One axle crosses the tail of a small tracked machine and carries the ripper's upper links and the base ends of its cylinders on both sides.
- Datum: the machine's middle; everything is the same left and right.
- Hull sides: 2 mm sheet, outer faces at 52 mm, bores reamed to 6 mm.
- Cylinder base: bronze bush of 6 mm bore, from 52.7 to 70.3 mm.
- Upper link: bronze bush of 6 mm bore, from 70.7 to 74.1 mm.
- Each end is closed by a washer of 9 mm outside diameter, 0.8 mm thick, under an M3 x 6 screw.
- Loads on each side: 157 N from the cylinder at 61.5 mm, and 120 N from the link at 72.5 mm. Take them in the same direction.
- The links and cylinders swing slowly through about 60°, in dirt.
- 200 a year.

The worst place is the hull's outer face, where both loads hang outboard: 157 x 9.5 + 120 x 20.5 = 3,950 N mm. On a 5.96 mm bar that is 190 MPa, which bright-drawn stainless 303 should carry, though without a large margin. The reamed bores don't allow a thicker bar.

I cut it from bright bar and grind it to 5.96 mm, 0.04 mm under the bores, so that it slides through both hull sides and the bushes turn freely. It is 148.4 mm long. Each end therefore stands 0.1 mm beyond the link's bush, and the washer clamps against the axle and not the bush.

Both ends are tapped M3, 6.5 mm deep, for the 5.2 mm of screw that passes the washer. The holes stop well outside the hull, so the loaded section stays solid. Grade 303 taps and cuts cleanly and stands the damp.

The part in CadQuery (millimetres):

```python
"""Upper axle."""

import cadquery as cq

COARSE = 0.5  # ISO 261 pitch of M3
RUN = 0.04
UPPER_Y = 72.5
UPPER_T = 3
AXLE_THREAD = 6.5

half = UPPER_Y + UPPER_T / 2 + 0.2

r = (6 - RUN) / 2
axle = cq.Workplane("XY").circle(r).extrude(half, both=True).faces("|Z").edges().chamfer(0.3)

# Blind M3 threads from both ends, with the tap drill's run-out below them
for end in (">Z", "<Z"):
    axle = (
        axle.faces(end)
        .workplane(origin=(0, 0, 0))
        .cboreHole(3 - COARSE, 3, AXLE_THREAD, AXLE_THREAD + 2 * COARSE)
    )

result = axle
```
